- Holds a truck's 41 kg battery down on its tray, and lets one person free it from the front.
- Datum: the tray's floor, and the middle of the battery's depth.
- Battery: 240 deep, 196 high, standing on slide strips 1.5 thick. Foam pads on top are 2 thick when pressed.
- Behind the battery the tray turns up in a lip, 130 to 134 from the middle. The lip has a window 44 wide, from 13 to 22 high.
- In front, the tray has a hole for an M6 screw, 137 from the middle.
- Load: stops at 2 m/s², so about 80 N, and bumps.
- Room: 160 ahead, 166 behind, and 206 high where the battery comes out.
- The battery slides out forwards onto a trolley. Nobody can reach behind it.
- 200 a year.

Since the rear can't be reached, only the front may have a screw. The rear end becomes a toe that slips through the window in the tray's lip and bears up against its top edge, 22 high. The last 13 mm of the toe slope down by 3.5, so it finds the window when battery and strap are pushed in together.

The strap is laser-cut from 3 mm DC01, 40 wide, so it passes the 44 window with 2 on each side. Five bends on the brake make it. Inside, it leaves 0.5 before and behind the battery, and its height presses the foam to 2, which stops rattling.

The front foot lies flat on the tray with a 6.6 hole for the M6 screw. With that one screw out, strap and battery slide forward as a unit. Zinc plating protects an edge that is handled and rubbed.

The part in build123d (millimetres):

```python
"""Battery strap. Its toe ramps under the tray's lip, so strap and battery slide out by the service panel, onto a trolley, after one screw."""

from build123d import *

UP = (0, 0, 1)
ON_BASE = (Align.CENTER, Align.CENTER, Align.MIN)
CLEAR = {3: 3.4, 4: 4.5, 5: 5.5, 6: 6.6, 8: 9, 10: 11, 12: 13.5, 16: 17.5}
TOE_Z = 22
BATTERY_SIZE, BATTERY_Y, STRAP_T, STRAP_W, STRAP_FOOT = (362, 240, 196), 164, 3, 40, 15
STRAP_SCREW_Y = BATTERY_Y - BATTERY_SIZE[1] / 2 - STRAP_FOOT - 2
PAD_FITTED = 2
TOE_RAMP = (13, 3.5)
SLIDE_T = 1.5


def facing(point, way, x_dir=None):
    """A place whose z points along way."""
    return Plane(origin=point, z_dir=way, x_dir=x_dir).location


def outline(corners, plane=Plane.XY):
    """A sketch through the corners (u, v) or (u, v, radius)."""
    with BuildSketch(plane) as sketch:
        Polygon(*[c[:2] for c in corners], align=None)
        for u, v, radius in (c for c in corners if len(c) == 3):
            fillet(sketch.vertices().sort_by_distance((u, v, 0))[0], radius)
    return sketch.sketch if sketch.sketch.faces()[0].normal_at().dot(plane.z_dir) > 0 else Sketch([-sketch.sketch.faces()[0]])


def folded(corners, thickness, plane=Plane.XY):
    """The section of a bent sheet: its outer face runs anticlockwise through the corners (u, v, inner radius), the metal lies to the left."""
    points = [Vector(*c[:2]) for c in corners]
    ways = [(b - a).normalized() for a, b in zip(points, points[1:])]
    left = [Vector(-w.Y, w.X) for w in ways]
    near, far = [corners[0]], [tuple(points[0] + left[0] * thickness)[:2]]
    for k in range(1, len(points) - 1):
        inward = ways[k - 1].cross(ways[k]).Z > 0
        shifted = points[k] + (left[k - 1] + left[k]) * (thickness / (1 + left[k - 1].dot(left[k])))
        near.append((*corners[k][:2], corners[k][2] + thickness * inward))
        far.append((shifted.X, shifted.Y, corners[k][2] + thickness * (not inward)))
    return outline([*near, corners[-1], tuple(points[-1] + left[-1] * thickness)[:2], *reversed(far)], plane)


def boss(points, way, d, height, mode=Mode.ADD):
    """Round bosses that rise from the points along way."""
    with Locations(*[facing(p, way) for p in points]):
        Cylinder(d / 2, height, align=ON_BASE, mode=mode)


def holes(points, way, d, depth):
    """Holes drilled from the points along way."""
    boss(points, way, d, depth, Mode.SUBTRACT)


half, top = BATTERY_SIZE[1] / 2 + STRAP_T + 0.5, SLIDE_T + BATTERY_SIZE[2] + PAD_FITTED + STRAP_T
toe = BATTERY_SIZE[1] / 2 + STRAP_FOOT + 11
with BuildPart() as strap:
    extrude(folded([(toe + TOE_RAMP[0] - 8, TOE_Z - TOE_RAMP[1]), (toe - 8, TOE_Z, 3), (half, TOE_Z, 3), (half, top, 3), (-half, top, 3), (-half, STRAP_T, 3), (-toe, STRAP_T)], STRAP_T, Plane.YZ), STRAP_W / 2, both=True)
    holes([(0, STRAP_SCREW_Y - BATTERY_Y, 0)], UP, CLEAR[6], STRAP_T)

result = strap.part
```
